- A transplanter's drive wheels hang on two swing arms. This lever turns one arm, so that the machine rises.
- Datum: the arm's pivot axis.
- It sits on a 60 mm pivot tube, which ends 4 mm beyond its outer face, and must turn with it.
- Its inner face turns 0.2 mm from the end of the fixed bronze bush that carries the tube. The bush is 66 mm outside; its housing, 76 mm outside, ends 1 mm from the lever.
- Against its outer face stands the arm's gear drum, 100 mm outside and 90 mm inside. The drum's end must be closed against mud.
- At 170 mm from the pivot a 25 mm round beam joins both levers. The beam must not turn or slide in them; a 6 mm cross pin is available.
- The beam brings 3.43 kN to each lever, roughly square to it.
- Lowered, the lever rests on the end of an adjustable M8 screw, 117 mm out, with 4 kN. The screw stands at 79.5° to the line from pivot to beam.
- 400 a year.

One plate can be both lever and drum end. I laser cut it from 12 mm S355 and weld it to the pivot tube and the drum. The tube is welded first, and only on the drum's side: on the inner face a bead would strike the bush. Round the pivot its radius is 52 mm, so it covers the 100 mm drum and leaves a 2 mm ledge for the weld.

The thickness comes from the beam's 6 mm cross pin, which runs inside the plate with 3 mm of steel on either side. It also gives the M8 stop screw a full seat.

The outline tapers from 52 to 21 mm radius over 170 mm. This leans each edge by 10.5°, so the stop screw meets it squarely.

A window in the middle saves about 0.2 kg. Rims about 20 mm wide remain. At 74 mm from the pivot the bending is 3,430 N x 96 mm = 329 N m, or 30 MPa.

CAD program (build123d, mm):

```python
"""Lift lever."""

import math
from build123d import *

V = Vector
ORIGIN = V(0, 0)


def polar(r, a):
    return V(r * math.cos(math.radians(a)), r * math.sin(math.radians(a)))


def bearing_of(v):
    return math.degrees(math.atan2(v.Y, v.X))


LIFT_ARM = 170
LIFT_ARM_T = 12
LIFT_ARM_R = (52, 21)
PIN_D = 6
PIVOT_D = 60


def tangents(circles):
    """For a line that runs anticlockwise round circles (centre, radius): the bearing at which it leaves each, and how far it has turned on it."""
    ways = [bearing_of(q - p) - math.degrees(math.acos((r - t) / (q - p).length)) for (p, r), (q, t) in zip(circles, circles[1:] + circles[:1])]
    return ways, [(ways[k] - ways[k - 1]) % 360 - 360 * (r < 0) for k, (p, r) in enumerate(circles)]


def upright(edges):
    face = Face(Wire(edges))
    return face if face.normal_at().Z > 0 else -face


def wrap(*circles):
    """The outline that runs anticlockwise round circles (centre, radius); a negative radius makes a hollow."""
    circles = [(V(c), r) for c, r in circles]
    (ways, turns), edges = tangents(circles), []
    for k, (p, r) in enumerate(circles):
        (q, t), turn = circles[(k + 1) % len(circles)], turns[k]
        if r:
            edges.append(Edge.make_three_point_arc(*(p + polar(r, ways[k - 1] + turn * f) for f in (0, 0.5, 1))))
        edges.append(Edge.make_line(p + polar(r, ways[k]), q + polar(t, ways[k])))
    return upright(edges)


def disc(d, centre=ORIGIN):
    return Face(Wire.make_circle(d / 2, Plane(centre)))


def prism(sketch, z0, z1, mode=Mode.ADD, taper=0):
    extrude(Pos(0, 0, z0) * sketch, amount=z1 - z0, mode=mode, taper=taper)


def plate(sketch, t):
    prism(sketch, -t / 2, t / 2)


def window(*sketches):
    for sketch in sketches:
        prism(sketch, -1500, 1500, Mode.SUBTRACT)


def bores(d, *centres):
    window(*(disc(d, V(c)) for c in centres or [ORIGIN]))


def drilled(d, start, way, depth):
    extrude(Plane(start, z_dir=way) * disc(d), amount=depth, mode=Mode.SUBTRACT)


with BuildPart() as p:
    plate(wrap((ORIGIN, LIFT_ARM_R[0]), ((LIFT_ARM, 0), LIFT_ARM_R[1])), LIFT_ARM_T)
    window(wrap(((74, 0), 19), ((128, 0), 10)))
    bores(PIVOT_D + 0.4)
    bores(25, (LIFT_ARM, 0))
    drilled(PIN_D, (LIFT_ARM, -30, 0), (0, 1, 0), 60)

result = p.part
```
